Two oil cooler hoses cross a mower's engine bay near the exhaust and must be held away from it. Please design the post that does this. It stands on a horizontal steel plate, which is the datum.

Both hoses run fore and aft and are 22 mm in outside diameter. The lower one has its middle 145 mm up, the upper one 190 mm up and 33 mm further inboard. Each is held by a standard rubber-lined clip: its M6 screw sits 21 mm below the hose's middle, and its seat is 13.5 mm to the side of it.

Each hose, full of oil, puts 25 N on its clip when the machine shakes, in any direction. The bay is hot and oily. One per mower, 200 a year.

The clips' seats are 33 - 2 x 13.5 = 6 mm apart and face opposite ways. A single 6 mm plate between the hoses therefore gives both seats. I laser-cut it from S235 and weld it upright on the datum plate.

The screw holes are 124 and 169 mm up. They are tapped M6 straight into the plate, which gives six turns of thread and needs no nut on the far side. The post is 201 mm high, level with the top of the upper hose.

Shaking across the plate is the worst case: 25 N x (145 + 190) mm = 8.4 N m at the foot. A foot 50 mm wide has a section modulus of 300 mm3, so it sees 28 MPa. Above it the load falls away, and the post tapers to 26 mm.

CAD program (build123d, mm):

```python
"""Hose post. Stands on the bearer, which is the datum plate, and holds both cooler hoses away from the exhaust.
The plate's top is at z = 325 (BEARER_TOP); +x points inboard and +y to the rear."""

import math
from build123d import *

SIDES = (1, -1)  # rear edge, front edge


def side_view(x):
    """Sketch plane with y and z as its axes; it extrudes toward +x."""
    return Plane.YZ.offset(x)


def eased(corners, radii, closed=True):
    """A wire of straights with an arc of the given radius at each corner."""
    stops, edges = [], []
    for a, b, c, r in zip(corners[-1:] + corners, corners, corners[1:] + corners[:1], radii):
        back, on = (a - b).normalized(), (c - b).normalized()
        half = math.radians(back.get_angle(on)) / 2
        reach = r / math.tan(half) if r else 0
        stops.append((b + back * reach, b + on * reach))
        if r:
            edges.append(Edge.make_three_point_arc(stops[-1][0], b + (back + on).normalized() * (r / math.sin(half) - r), stops[-1][1]))
    edges += [Edge.make_line(p[1], q[0]) for p, q in zip(stops, stops[1:] + stops[:closed]) if (p[1] - q[0]).length > 1e-6]
    return Wire(edges)


def outline(points, radius=0):
    """A face from corners (u, v) or (u, v, radius)."""
    face = Face(eased([Vector(p[:2]) for p in points], [p[2] if len(p) > 2 else radius for p in points]))
    return face if face.normal_at().Z > 0 else -face


def discs(diameter, *centres):
    return [Face(Wire.make_circle(diameter / 2, Plane((u, v, 0)))) for u, v in centres]


def pad(plane, depth, faces, holes=(), mode=Mode.ADD, taper=0):
    """Sketches the faces less the holes on the plane, and extrudes them into the piece that is being built."""
    with BuildSketch(plane) as sketch:
        add(faces)
        if holes:
            add(holes, mode=Mode.SUBTRACT)
    return extrude(sketch.sketch, amount=depth, dir=plane.z_dir, taper=taper, mode=mode)


def flat_piece(plane, thickness, face, holes=()):
    with BuildPart() as piece:
        pad(plane, thickness, face, holes)
    return piece.part


BEAM_TOP = 150
SLIDE = 70
SLIDE_Z = BEAM_TOP + SLIDE / 2
GUIDE = 90
RAIL_HIGH = 80
RAIL_LOW = SLIDE_Z + GUIDE / 2
RAIL_TOP = RAIL_LOW + RAIL_HIGH
BEARER_T = 15
BEARER_TOP = RAIL_TOP + BEARER_T
HOSE_POST_AT, HOSE_POST_T, HOSE_POST_HOLES = (-250, 945), 6, (449, 494)

x, y = HOSE_POST_AT
face = outline([(y - 25, BEARER_TOP), (y + 25, BEARER_TOP), *((y + s * 13, HOSE_POST_HOLES[1] + 32, 6) for s in SIDES)])

result = flat_piece(side_view(x), HOSE_POST_T, face, discs(6, *((y, z) for z in HOSE_POST_HOLES)))
```
